- Holds the cables where they leave a drone's arm tube, so that folding the arm doesn't drag them along inside.
- Tube: carbon, 46 mm bore. The way into it leads between two hinge lugs, 32 mm apart, and then through a 44 mm hole.
- Cables: a sleeved power pair 9.5 mm across, a signal cable of 4.4 mm and, on two of the four arms, a nozzle cable of 5.2 mm.
- The cables are already threaded, with lugs and plugs on, when this part is fitted. It is then pushed about 90 mm into the arm.
- It is held by its own grip, since no screw can be reached there.
- 0 to 40 °C, damp, constant vibration.
- Yearly need: 4,000.

Lugs and plugs are wider than the cables, so nothing can be threaded through closed holes. Each cable way therefore has a 1 mm slit out to the rim. The bung is opened, closed round the cables and slid home along them.

Upright, the disc is about 15 mm too high to pass between the hinge lugs. Leaned over by 45 degrees it is 40.5 mm high, and the silicone must give the last 8.5 mm. That takes a soft grade, about 30 Shore A, wetted with isopropyl alcohol, which dries off and lets the grip return. Inside the tube the disc is pushed square again. Try this on a cast sample, with the cables in, before the mould is cut.

It is moulded in silicone, which is soft enough to bend open and stays so from frost to heat. The disc is 10 mm thick and 47.2 mm across, 1.2 mm over the tube's bore. That squeeze holds it in the tube and narrows the slits behind the cables. Silicone mouldings of this size vary by about 0.4 mm either way, which leaves the smallest discs 0.8 mm of squeeze. With only 0.4 mm to start from, they would have none and sit loose.

Each way is 0.5 mm smaller than its cable: 9, 3.9 and 4.7 mm. Ways of the cables' full sizes would be too wide to be sure of a grip, since cables and mouldings both vary by some tenths of a millimetre. The power pair lies near the middle and the two thin cables on either side, with about 5.5 mm of silicone between neighbours. One part serves all arms. Where there is no nozzle cable its way stays open, so the bung is a grip and no water seal.

The model, in build123d:

```python
"""Tube bung. Grips the leads in an arm tube. Once they are threaded, it takes them through its slits and is pushed home along them."""

import math
from build123d import *

TUBE_D = 50
TUBE_WALL = 2
BUNG_T = 10
BUNG_GRIP = 0.6  # all round, so that a disc moulded 0.4 too small still grips the tube
TUBE_WAYS = {"power": (7, 0, 9), "signal": (5, 12, 3.9), "nozzle": (5, -12, 4.7)}  # each 0.5 smaller than its cable
bore = TUBE_D - 2 * TUBE_WALL
ways = TUBE_WAYS

with BuildPart() as bung:
    with BuildSketch():
        Circle(bore / 2 + BUNG_GRIP)
        for x, y, d in ways.values():
            with Locations(Pos(x, y) * Rot(0, 0, math.degrees(math.atan2(y, x)))):
                Circle(d / 2, mode=Mode.SUBTRACT)
                Rectangle(bore, 1, align=(Align.MIN, Align.CENTER), mode=Mode.SUBTRACT)
    extrude(amount=BUNG_T / 2, both=True)

result = bung.part
```
